The wrist body of a robot tilts in a fork and carries the reducer that spins the tool. A pair of mitre gears inside it turns the drive through 90°.

Datum: the point where tilt axis and tool axis cross.

- Fork: cheeks 86 mm apart, floor 108 mm from the tilt axis.
- Tilt reducer, on one side: a 64 mm output disc with its face 30 mm out, eight M5 threads and a 4 mm dowel on a 40 mm circle. Its fixed 66 mm case begins 38.5 mm out.
- Other side: a 58 x 7 mm bearing, from 33.5 to 40.5 mm out.
- Tool reducer: an 80 mm flange seated 46 mm along the tool axis, with a 60 mm spigot 2.5 mm long and six M3 screws on a 73 mm circle.
- Mitre gears: 32 mm across, running in grease. One enters with the tool reducer.
- Peak torque: 51 N m in tilt, 39 N m at the tool.
- As light as possible, since the whole arm carries it.
- 300 a year.

Two crossed drums describe the job: one of 84 mm along the tilt axis, 81 mm long, and one of 80 mm along the tool axis. The first clears each cheek by 2.5 mm. With both axes in the parting plane, the drums' round sides leave the sand without added draft. Their flat ends need it: 1.5° over 42 mm adds 1.1 mm at the parting, which is machined off. A356 keeps the weight down, and sand casting suits a few hundred a year.

From the bearing's side a 52 mm bore runs in and stops at an 8 mm wall, which takes the tilt reducer. Its eight M5 screws are fitted from inside; 10 mm washers on the 40 mm circle reach a radius of 25 in a bore of 26. At peak each screw holds 51 / (0.02 × 8) = 319 N by friction. The dowel hole is blind, so the dowel can't work out into the gears.

The reducer's fixed case stands in a 69 mm recess with 1.5 mm of air all round. A 36 mm bore in the nose lets the mitre gear through. Two M10x1 ports at right angles fill and vent the grease.

The part in CadQuery (millimetres):

```python
"""Wrist body."""

import math
import cadquery as cq

LEAD_IN = 0.5
RING_FIT = 0.02
PITCH = {3: 0.5, 4: 0.7, 5: 0.8, 6: 1, 8: 1.25, 10: 1.5, 12: 1.75, 16: 2}
TAP_DRILL = {3: 2.5, 4: 3.3, 5: 4.2, 6: 5, 8: 6.8, 10: 8.5, 12: 10.2}
CLEARANCE = {3: 3.4, 4: 4.5, 5: 5.5, 6: 6.6, 8: 9, 10: 11, 12: 13.5, 16: 18}
DRILL_POINT = 140
MARK_WIDTH = 3  # one notch for each axis: at its zero it lines up with a notch on the neighbouring part
MARK_LENGTH, MARK_DEPTH = 8, 8
OUTPUT_PILOT = 3
PLUG_THREAD = (10, 8)
PLUG_SEAT = (16, 4)
WAVE20_OUTPUT, WAVE20_BODY, WAVE20_FLANGE, WAVE20_FLANGE_FROM = 64, 66, 80, 22
WAVE20_CASE_PCD, WAVE20_CASE_COUNT, WAVE20_SCREW = 73, 6, 3
J5_OUT_PCD = 40
J6_PILOT = 60
WRIST_BEARING_OUTSIDE, WRIST_BEARING_WIDTH = 58, 7
WRIST_SIDE = 52
BODY_DIAMETER, BODY_HALF, BODY_NOSE, BODY_BORE, BODY_WALL = 84, 40.5, 46, 52, 8
J5_FACE = WRIST_SIDE - WAVE20_FLANGE_FROM
J6_MARK_ANGLE = 30


def turned(profile):
    """Revolves (radius, height) corners about z."""
    return cq.Workplane("XZ").polyline(profile).close().revolve(360, (0, 0, 0), (0, 1, 0)).val()


def placed(tool, places):
    return places.eachpoint(lambda loc: tool.moved(loc), True)


def drill(size, depth, core, deep):
    """A blind hole; deep is how far the drill's full diameter goes."""
    tip = deep + core / 2 / math.tan(math.radians(DRILL_POINT / 2))
    return turned([(0, 0), (size / 2, 0), (size / 2, -depth), (core / 2, -depth), (core / 2, -deep), (0, -tip)])


def bore(steps):
    profile, top = [(0, 0)], 0
    for diameter, depth in steps:
        profile += [(diameter / 2 + LEAD_IN, -top), (diameter / 2, -top - LEAD_IN), (diameter / 2, -depth)]
        top = depth
    return turned(profile + [(0, -top)])


output_face = cq.Workplane("ZX", origin=(0, BODY_HALF, 0))
bearing_face = cq.Workplane("XZ", origin=(0, -BODY_HALF, 0))
nose_face = cq.Workplane("YX", origin=(0, 0, -BODY_NOSE))

body = (
    cq.Workplane("XZ")
    .circle(BODY_DIAMETER / 2)
    .extrude(BODY_HALF, both=True)
    .union(cq.Workplane("XY").circle(WAVE20_FLANGE / 2).extrude(-BODY_NOSE))
)

output_seat = bore([(WAVE20_BODY + 3, BODY_HALF - J5_FACE - OUTPUT_PILOT), (WAVE20_OUTPUT, BODY_HALF - J5_FACE)])
bearing_seat = bore([(WRIST_BEARING_OUTSIDE - RING_FIT, WRIST_BEARING_WIDTH), (BODY_BORE, BODY_HALF + J5_FACE - BODY_WALL)])
nose_seat = bore([(J6_PILOT, 3), (36, BODY_NOSE - 15)])
body = (
    body.cut(placed(output_seat, output_face))
    .cut(placed(bearing_seat, bearing_face))
    .cut(placed(nose_seat, nose_face))
)

output_holes = (
    cq.Workplane("XZ", origin=(0, J5_FACE - BODY_WALL, 0))
    .polarArray(J5_OUT_PCD / 2, 22.5, 360, 8)
    .circle(CLEARANCE[5] / 2)
    .extrude(-BODY_WALL)
)
body = body.cut(output_holes)

# blind, so that the dowel can't work out into the mitre gears
dowel = drill(4, 5.5, 3.8, 6.5)
body = body.cut(placed(dowel, cq.Workplane("ZX", origin=(J5_OUT_PCD / 2, J5_FACE, 0))))

nose_tap = drill(WAVE20_SCREW, 7, TAP_DRILL[WAVE20_SCREW], 7 + 3 * PITCH[WAVE20_SCREW])
nose_spots = nose_face.polarArray(WAVE20_CASE_PCD / 2, 90, 360, WAVE20_CASE_COUNT)
body = body.cut(placed(nose_tap, nose_spots))

# grease for the mitre gears
# The plug's flange is tightened on the floor of a counterbore.
for port in (
    cq.Workplane("XY", origin=(0, 0, BODY_DIAMETER / 2)),
    cq.Workplane("ZY", origin=(-BODY_DIAMETER / 2, 0, 0)),
):
    body = (
        body.copyWorkplane(port)
        .pushPoints([(0, 0)])
        .cboreHole(PLUG_THREAD[0], *PLUG_SEAT, depth=(BODY_DIAMETER - BODY_BORE) / 2 + 1)
    )

tilt_mark = (
    cq.Workplane("XZ", origin=(BODY_DIAMETER / 2 - 2 + MARK_LENGTH / 2, -BODY_HALF, 0))
    .slot2D(MARK_LENGTH, MARK_WIDTH)
    .extrude(-MARK_DEPTH)
)
nose_mark = (
    cq.Workplane("XY", origin=(0, 0, -BODY_NOSE))
    .transformed(rotate=(0, 0, J6_MARK_ANGLE))
    .center(WAVE20_FLANGE / 2 - 1.5 + MARK_LENGTH / 2, 0)
    .slot2D(MARK_LENGTH, MARK_WIDTH)
    .extrude(MARK_DEPTH)
)
body = body.cut(tilt_mark).cut(nose_mark)

result = body
```
